- The horizontal part of an L-shaped sliding door, so that a crane can load the machine once the door is open.
- Datum: the upright leaf's outer face and top edge. The leaf is 1,826 long, and its top fold has an outside radius of about 11. The roof is welded on there.
- At its inner end it rests on two carriages, 3,970 in from the leaf's face and 740 either side of the middle. Their tops are 57.3 above the leaf's top edge. Each takes two M10, 70 apart.
- A fixed roof lies 130 above the leaf's top edge. This roof slides beneath it with a 60 high baffle standing on top.
- The back wall is 4,416 in from the face.
- Two box ribs, 50.8 square with walls of 3.2, will be welded underneath.
- Sixteen a year.

This is a tray of 2.66 mild steel turned upside down: a closed top, with four flanges folded 60 down. Its top is then 60 above the leaf, and the 60 baffle still passes 10 under the fixed roof. The sheet's underside lands directly on the carriages, inside the flanges.

It is 4,018 long. The outer end stops 12 short of the leaf's face, clear of the leaf's top fold. The inner end runs 60 past the carriages' middle.

Over a span of 3,970 the flanges alone would let it sag about 19. With the two ribs the section has 1.4 × 10⁶ mm⁴, and 2 kN of own weight bends it by about 5.5.

Laser cutting puts in the four 11 holes for the carriages. The corners are relieved for folding, and nothing needs tooling.

The model, in build123d:

```python
"""Door roof, modelled upside down: its top lies on z = 0, and the flanges rise to z = 60, the leaf's top edge.

x runs from the inner end toward the leaf, whose outer face is at x = 4030; y runs along the leaf.
"""

import math
from typing import NamedTuple
from build123d import *

SHEET = 2.66
CLEAR = {4: 4.5, 5: 5.5, 6: 6.6, 8: 9, 10: 11, 12: 13.5, 14: 15.5, 16: 17.5, 20: 22, 24: 26, 30: 33}
COARSE = {5: 5.8, 6: 7, 8: 10}
CAP = {4: (7, 3), 5: (8.5, 4), 6: (10, 5), 8: (13, 6), 10: (16, 8), 12: (18, 10), 14: (21, 12), 16: (24, 14), 20: (30, 17), 24: (36, 19), 30: (45, 22)}
G18 = (9.73, 0.907)
G14 = (13.16, 1.337)
G12 = (20.96, 1.814)
G34 = (26.44, 1.814)
PORT = {G18: (8.8, 10, 5), G14: (11.8, 13, 7), G12: (19, 15, 10), G34: (24.5, 17, 12)}  # ISO 1179 ports: core, depth of the thread; a DIN 906 plug's key
PANEL_BEND, RIB_IN = 8, 12  # inside radius of the folds, and how far the roof stops short of the leaf's outer face
DOOR_L = 1826
DOOR_X = 4470
DOOR_D = 130
DOOR_Z = (810, 4460)
DOOR_ROOF_X = 440
DOOR_ROOF_D = 60
CARRIAGE_Y = 740
UPPER_RAIL_X = 500
CUT, ADD = Mode.SUBTRACT, Mode.ADD
PX = (1, 0, 0)
PY = (0, 1, 0)
UP = (0, 0, 1)
DOWN = (0, 0, -1)
SIDES = (-1, 1)


def at(x, y, z, way=UP, across=None):
    """A place whose z axis points along way, and whose x axis points across."""
    return Plane((x, y, z), x_dir=across or (PY if abs(way[0]) > 0.5 else PX), z_dir=way).location


def on(frames, places):
    """Each of the places in each of the frames."""
    listed = lambda v: v if isinstance(v, list) else [v]
    return [frame * place for frame in listed(frames) for place in listed(places)]


class Screws(NamedTuple):
    """A screwed joint. Each place lies under a head; the thread begins at grip below it."""
    d: int
    length: float
    grip: float
    places: list
    coarse: bool = False  # wider holes, where the screws of a sheet stand far apart

    def on(self, frames):
        return self._replace(places=on(frames, self.places))

    def seen_from(self, frame):
        return self.on(frame.inverse())


class Holes(NamedTuple):
    """Like holes. Each place lies at a mouth and points out of it."""
    d: float
    depth: float
    places: list
    thread: tuple = ()  # diameter, pitch, depth
    seat: tuple = ()  # a counterbore above the mouth: diameter, height
    fit: bool = False  # reamed or bored

    on, seen_from = Screws.on, Screws.seen_from


def clearance(joint, sunk=0):
    """Clearance holes for a screwed joint, counterbored if sunk."""
    return Holes((COARSE if joint.coarse else CLEAR)[joint.d], joint.grip, joint.places, seat=(CAP[joint.d][0] + (2 if joint.d < 20 else 4), sunk) if sunk else ())


def core_of(thread):
    """Diameter and depth of the hole that a blind thread is tapped in."""
    d, pitch, deep = thread
    return PORT[d, pitch][0] if (d, pitch) in PORT else round(d - pitch, 1), deep + math.ceil(3 * pitch)


def hole_section(holes):
    """Half the section of a hole: counterbore, thread, its core, and the drilling that goes on."""
    steps, top = [(holes.d, holes.depth)], holes.seat[1] if holes.seat else 0
    if holes.thread:
        core = core_of(holes.thread)
        steps = [holes.thread[::2], *[core] * (core[0] > holes.d), *steps]
    points = [(0, top)]
    for d, depth in [(holes.seat[0], 0), *steps] if holes.seat else steps:
        if -depth < points[-1][1]:
            points += [(d / 2, points[-1][1]), (d / 2, -depth)]
    return points + [(0, points[-1][1])]


def drill(*sets):
    forms = [Solid.revolve(outline(Plane.XZ, hole_section(holes)).face(), 360, Axis.Z) for holes in sets]
    add([place * form for holes, form in zip(sets, forms) for place in holes.places], mode=CUT)


def clear(joint, sunk=0):
    drill(clearance(joint, sunk))


def outline(plane, points):
    """A polygon on a plane; a third number on a point rounds that corner."""
    with BuildSketch(plane) as sketch:
        Polygon(*[p[:2] for p in points], align=None)
        for radius in sorted({p[2] for p in points if len(p) > 2 and p[2]}):
            corners = [p[:2] for p in points if p[2:] == (radius,)]
            fillet([v for v in sketch.vertices() if any(math.dist((v.X, v.Y), c) < 1e-4 for c in corners)], radius)
    return sketch.sketch


def square_to(axis, a):
    """The sketch plane across an axis, and that axis. Sketch points are X: (y, z), Y: (x, z), Z: (x, y)."""
    return {"X": (Plane.YZ.offset(a), PX), "Y": (Plane.XZ.offset(-a), PY), "Z": (Plane.XY.offset(a), UP)}[axis]


def prism(axis, points, a0, a1, mode=ADD):
    plane, way = square_to(axis, min(a0, a1))
    extrude(outline(plane, points), amount=abs(a1 - a0), dir=way, mode=mode)


def beside(points, gap):
    """The polyline that runs at gap to the left of the given one."""
    ways = [(Vector(b) - Vector(a)).normalized() for a, b in zip(points, points[1:])]
    shifts = [(a + b) * (gap / (1 + a.dot(b))) for a, b in zip([ways[0], *ways], [*ways, ways[-1]])]
    return [(p[0] - s.Y, p[1] + s.X) for p, s in zip(points, shifts)]


def bend_radius(t):
    return 3 if t < 4 else math.ceil(1.25 * t)


def folded(axis, line, t, a0, a1):
    """Sheet bent along a polyline, which is one of its faces; the metal lies to the left. A third number on a point is its inside radius."""
    points, radii = [p[:2] for p in line], [p[2] if len(p) > 2 else bend_radius(t) for p in line[1:]]
    other = beside(points, t)
    left = [(b[0] - a[0]) * (c[1] - b[1]) > (b[1] - a[1]) * (c[0] - b[0]) for a, b, c in zip(points, points[1:], points[2:])]
    near = [points[0], *[(*p, r + t if turn else r) for p, r, turn in zip(points[1:], radii, left)], points[-1]]
    far = [other[0], *[(*p, r if turn else r + t) for p, r, turn in zip(other[1:], radii, left)], other[-1]]
    prism(axis, near + far[::-1], a0, a1)


def tray(width, height, depth, t, radius=None):
    """A panel on z = 0 from the origin, with four flanges folded up and relieved corners."""
    radius = radius or bend_radius(t)
    relief = radius + t + 0.5
    folded("Y", [(0, depth), (0, 0, radius), (width, 0, radius), (width, depth)], t, relief, height - relief)
    folded("X", [(0, depth), (0, 0, radius), (height, 0, radius), (height, depth)], t, relief, width - relief)


DOOR_ROOF_AT = at(DOOR_ROOF_X, DOOR_L / 2, DOOR_Z[1] + DOOR_ROOF_D, DOWN)
DOOR_ROOF_W = DOOR_X - RIB_IN - DOOR_ROOF_X
CARRIAGES = [Pos(x, s * CARRIAGE_Y, z) for x, z in ((DOOR_X - DOOR_D / 2, DOOR_Z[0]), (UPPER_RAIL_X, DOOR_Z[1] + DOOR_ROOF_D - SHEET)) for s in SIDES]
CARRIAGE_SCREWS = Screws(10, 20, SHEET, [Pos(0, s * 35, SHEET) for s in SIDES])

with BuildPart() as roof:
    tray(DOOR_ROOF_W, DOOR_L, DOOR_ROOF_D, SHEET, PANEL_BEND)
    clear(CARRIAGE_SCREWS.on(CARRIAGES[2:]).seen_from(DOOR_ROOF_AT))

result = roof.part
```
